A pinion pulls each jaw of an electric gripper through one of these. Datum: axis of the jaw's drive pin, at this part's underside; x outward, z up.
- Pin: 4 mm m6 (4.004 to 4.012), hardened, reaching z 4.4. The jaw may tilt 0.4°, which must not reach the teeth.
- Pinion: module 0.5, 16 teeth, 20°, axis at y 0, moving from x -24.5 (open) to -13.5. The tooth line is at y -4.15. Its teeth stand from z -0.1 to 5.9.
- A fixed shoe, 12 long, supports the back at y -7.8, opposite the pinion.
- Channel: y ±8.3, z -0.1 to 5.1. Its outer end is at x 4.8 when open and is to serve for timing at assembly.
- A twin, turned half round the pinion, shares the channel; its pin comes as near as x -27.
- Force 107 N, or 213 N when one jaw works alone.
- Greased; 3,000 a year.

To keep the jaw's tilt out of the mesh, the rack is not fixed to the jaw. It swivels on the pin with an eye honed to 4.02 mm, and the shoe guides its straight back. In a plain eye the play would let the pin lean by only about 0.2°, and the other 0.2° would reach the teeth. So the eye is honed right through and then relieved to 4.2 mm from both faces, leaving a land of 4.02 to 4.03 mm only from z 2.2 to 3.0. On that 0.8 mm even the thickest pin in the smallest eye, with 0.008 mm of play, can lean by 0.008 / 0.8 = 0.01 rad, or 0.57°, which is more than the jaw's 0.4°; the full 0.4° is to be tested. At 213 N the land bears 213 / (4 x 0.8) = 67 MPa, which is little for this steel.

It is milled from 42CrMo4 bar, 36 mm long and 5 mm thick, and the teeth are cut and induction hardened. One tooth alone, loaded at its tip with 213 N over 4 mm of face, bends to 213 x 1.125 / (4 x 1.22² / 6) = about 240 MPa, which this steel takes easily.

The travel is seven tooth pitches. Thirteen gaps are cut, so the mesh never reaches an end. The upper edges are chamfered 0.3 mm to lead the teeth in as the rack is lifted into mesh.

The eye's side reaches only 3.3 mm past the pin's axis. It clears the twin's tooth tips by 0.35 mm when the jaws are closed. The heel ends 4.5 mm behind the pin, 0.3 short of the channel's end, far less than one pitch of 1.57, so laying it there picks the right tooth.

The part in build123d (millimetres):

```python
"""Rack."""

from math import pi, radians, tan
from build123d import *

LEAD_IN = 0.3
OPEN_GAP = 42
POST_X = 10
SLIDER_OUT = 6.8
SLIDER_IN = 9.8
JAW_X = (OPEN_GAP + POST_X) / 2
SLIDER_X = (SLIDER_OUT - SLIDER_IN) / 2
DRIVE_PIN = 4
DRIVE_PIN_PLAY = 0.02
PIN_X = JAW_X + SLIDER_X
MODULE, TEETH, SHIFT, PRESSURE_ANGLE, BACKLASH = 0.5, 16, 0.3, 20, 0.02
PITCH_R, TOOTH_PITCH = MODULE * TEETH / 2, pi * MODULE
RACK_FACE = 5
RACK_TIP_X, RACK_BACK_Y = -31.5, -7.8
EYE_L, EYE_W, EYE_R, RACK_ROOT_R = 9, 6.6, 3, 1.6
EYE_RELIEF_D, EYE_LAND = 4.2, (2.2, 3)  # the honed land is short, so that the pin can lean with the jaw
RACK_LINE_Y = -PITCH_R - SHIFT * MODULE
RACK_GAPS = [k * TOOTH_PITCH - PIN_X for k in range(-3, 10)]


def underside(z=0):
    """A plane that looks down, with the piece's own x and y."""
    return lambda spots: Locations(*[Location((x, y, z), (180, 0, 0)) for x, y in spots])


def rack_outline():
    """The rack from above, before its teeth are cut."""
    tip_y = RACK_LINE_Y + MODULE
    with BuildSketch() as outline:
        with BuildLine():
            Polyline((RACK_TIP_X, RACK_BACK_Y), (EYE_L / 2, RACK_BACK_Y), (EYE_L / 2, EYE_W / 2), (-EYE_L / 2, EYE_W / 2), (-EYE_L / 2, tip_y), (RACK_TIP_X, tip_y), close=True)
        make_face()
        fillet(outline.vertices().filter_by(lambda v: v.X > 0 or v.Y > 0), EYE_R)
        fillet(outline.vertices().sort_by_distance((-EYE_L / 2, tip_y, 0))[0], RACK_ROOT_R)
    return outline.sketch


outline, eye = rack_outline(), (DRIVE_PIN + DRIVE_PIN_PLAY) / 2
half, slope = (TOOTH_PITCH / 2 + BACKLASH) / 2, tan(radians(PRESSURE_ANGLE))
with BuildPart() as rack:
    with BuildSketch():
        add(outline)
    extrude(amount=RACK_FACE)
    chamfer(rack.edges().group_by(Axis.Z)[-1], LEAD_IN)  # leads the teeth into mesh
    with BuildSketch():
        with Locations(*[(x, RACK_LINE_Y - 1.25 * MODULE) for x in RACK_GAPS]):
            floor, top = half - 1.25 * MODULE * slope, half + MODULE * slope
            Polygon((-floor, 0), (floor, 0), (top, 2.25 * MODULE), (-top, 2.25 * MODULE), align=None)
    extrude(amount=RACK_FACE, mode=Mode.SUBTRACT)
    with underside()([(0, 0)]):
        CounterSinkHole(eye, eye + LEAD_IN, RACK_FACE, 90)
    for start, end in ((0, EYE_LAND[0]), (EYE_LAND[1], RACK_FACE)):  # the eye's relief, under and over its land
        with Locations((0, 0, (start + end) / 2)):
            Cylinder(EYE_RELIEF_D / 2, end - start, mode=Mode.SUBTRACT)

result = rack.part
```
